Under the deck of a rebar machine hangs the geared drive that closes its vise. Its pinion meshes with a wheel above the deck, so the height at which the drive hangs sets the gears' centre distance. Two of these parts carry it, 98 mm apart.
- Datum: the axis of the M10 screw that comes up through the drive's lug, at the deck's underside.
- The lug's top face must lie 15 mm below the datum, true to the vise's seat although the deck warps in welding.
- The lug is 20 mm wide and reaches 16 mm toward the drive and 12 away from it. The screw stands 12 mm out of it.
- Load on one screw: 2.6 kN down. The wheel's 235 N m at 56 mm radius gives 4.2 kN sideways, 43 mm above the lugs, and 1.5 kN down: 4.2 x 43 / 98 + 1.5 / 2.
- Room: a deck opening 13.5 mm toward the drive, a frame beam 17 mm the other way.
- Splashed with coolant. 800 a year.

The drive's height decides how the gears mesh, and a welded deck is not true enough to set it. So a block is welded under the deck, and its lower face is milled afterwards to 15 mm, in step with the vise's seat.

It is S235 bar, sawn to 30 x 25 mm. The 30 mm give the 20 mm lug 5 mm to spare on either side, so it is backed over its full width even if the block is welded slightly off. The 25 mm, centred on the screw, end 1 mm short of the deck's opening and 4.5 mm short of the beam.

An M10 thread runs right through the block. The screw fills 12 mm of it, more than its own diameter, so 2.6 kN is a light load. The drive can then be bolted up from below, without a nut on the deck.

The part in CadQuery (millimetres):

```python
"""Drive pad."""

import cadquery as cq

PAD_T = 15
DRIVE_PAD = (30, 25)

result = (
    cq.Workplane("XY")
    .workplane(offset=-PAD_T)
    .rect(*DRIVE_PAD)
    .circle(10 / 2)
    .extrude(PAD_T)
)
```
